- Tilts a small camera ±60° inside the dry, domed housing of an underwater vehicle. 24 a year.
- Datum: the point where the tilt axis x meets the lens axis z. The dome's inside is a sphere of 26 mm radius about this point.
- Camera: 14 × 14 mm base, 16 mm from base to the tip of its 10 mm lens, 5 g. Two M2 threads in its base at y ±5; a thin lead leaves the middle of the base.
- Drive side: a servo's output, a hexagon 3.5 mm across flats and 2.9 mm long, is pushed in. The servo's face is at x 7.6. It gives 0.3 N m at most.
- Other side: a fixed support whose face is at x −7.3, with a running hole for a 3 mm pin on the axis.
- The lens must never touch the dome.

The camera has to turn about the dome's centre, so this part is a small bridge: a shelf on two cheeks that straddle the tilt axis.

The shelf's top lies 5 mm above the axis. The lens tip is then at 21 mm, and its edge about 4.5 mm from the dome at every tilt. The shelf is 14 × 16 mm and 2 mm thick. It has two clearance holes for M2 screws from below and a 4 mm hole for the lead.

The cheeks are 3 mm thick and span 14 mm overall, which leaves 0.3 mm to the support and 0.6 mm to the servo. One has a socket for the servo's output. The other has a 3.1 mm hole in which the pin is glued, so that it turns with the cradle in the support. The space between them is open for screw heads and lead.

Sintered PA12 suits it: the camera weighs only 5 g, the room is dry, and the hollow shape comes out in one piece with no tooling. The hardest load is the servo's 0.3 N m, should the cradle ever jam. Borne by half of each of the socket's six flats, 1 × 2.9 mm at a lever of 0.5 mm, it presses with about 34 MPa. PA12 takes some 45 MPa, so the socket holds, but with little to spare.

The part in build123d (millimetres):

```python
"""Camera cradle."""

from functools import cache
from math import cos, radians, sin, sqrt, tan
from build123d import *

CLEAR = {2: 2.4, 2.5: 2.9, 3: 3.4, 4: 4.5, 5: 5.5, 6: 6.6, 8: 9}
CRADLE_HALF, CRADLE_WALL, CRADLE_TOP, CRADLE_SCREWS = 7, 3, 5, [(0, -5), (0, 5)]
TILT_PIN = (3, 14)


def at(origin, z=(0, 0, 1), x=None):
    return Location(Plane(origin, x_dir=x, z_dir=z))


def polar(r, angle):
    return r * cos(radians(angle)), r * sin(radians(angle))


def outline(corners):
    """A face from corners, each rounded by its own radius."""
    if sum(a[0] * b[1] - b[0] * a[1] for a, b in zip(corners, [*corners[1:], corners[0]])) < 0:
        corners = corners[::-1]
    with BuildSketch(mode=Mode.PRIVATE) as sketch:
        with BuildLine():
            Polyline(*[c[:2] for c in corners], close=True)
        make_face()
        for x, y, radius in (c for c in corners if len(c) > 2):
            fillet(sketch.vertices().sort_by_distance((x, y, 0))[0], radius)
    return sketch.sketch


def oblong(x0, x1, y0, y1, radius=0):
    return outline([(x, y, radius) if radius else (x, y) for x, y in ((x0, y0), (x1, y0), (x1, y1), (x0, y1))])


def slab(face, start, end, mode=Mode.ADD, plane=Plane.XY):
    """Extrudes a face between two heights over a plane."""
    extrude(plane.offset(start) * face, amount=end - start, dir=plane.z_dir, mode=mode)


def block(x0, x1, y0, y1, z0, z1, mode=Mode.ADD):
    slab(oblong(x0, x1, y0, y1), z0, z1, mode)


def bore(places, *steps, point=False):
    """Stepped holes, each step (diameter, depth) or (diameter, depth, lead-in), down from every place; point leaves the drill's cone."""
    section, top = [(0, 1), (steps[0][0] / 2 + sum(steps[0][2:]), 1)], 0
    for d, depth, *lead in steps:
        mouth = [(d / 2 + lead[0], top), (d / 2, top - lead[0])] if lead else [(d / 2, top)] * (top < 0)
        section, top = [*section, *mouth, (d / 2, -depth)], -depth
    section.append((0, top - point * steps[-1][0] / 2 / tan(radians(59))))
    cutter = Solid.revolve((Plane.XZ * outline(section)).face(), 360, Axis.Z)
    add([p * cutter for p in places], mode=Mode.SUBTRACT)


def on(z, points):
    return [Pos(x, y, z) for x, y in points]


def hexagon(flats):
    return outline([polar(flats / sqrt(3), 60 * k) for k in range(6)])


ACROSS = Plane.YZ  # sketch in (y, z), extruded along x


@cache
def make_camera_cradle():
    """A shelf for the camera on two cheeks, drawn about the tilt axis."""
    half, inside, floor = CRADLE_HALF, CRADLE_HALF - CRADLE_WALL, CRADLE_TOP - 2
    with BuildPart() as cradle:
        slab(oblong(-4, 4, -4, floor + 1.9, 1.5), -half, half, plane=ACROSS)
        block(-inside, inside, -4, 4, -4, floor, Mode.SUBTRACT)
        slab(oblong(-half, half, -half - 1, half + 1, 1.5), floor, CRADLE_TOP)
        slab(hexagon(3.5), inside, half, Mode.SUBTRACT, ACROSS)  # takes the servo's hexagonal output
        bore([at((-half, 0, 0), (-1, 0, 0))], (TILT_PIN[0] + 0.1, CRADLE_WALL))
        bore(on(CRADLE_TOP, CRADLE_SCREWS), (CLEAR[2], 2))
        bore([Pos(0, 0, CRADLE_TOP)], (4, 2))
    return cradle.part


result = make_camera_cradle()
```
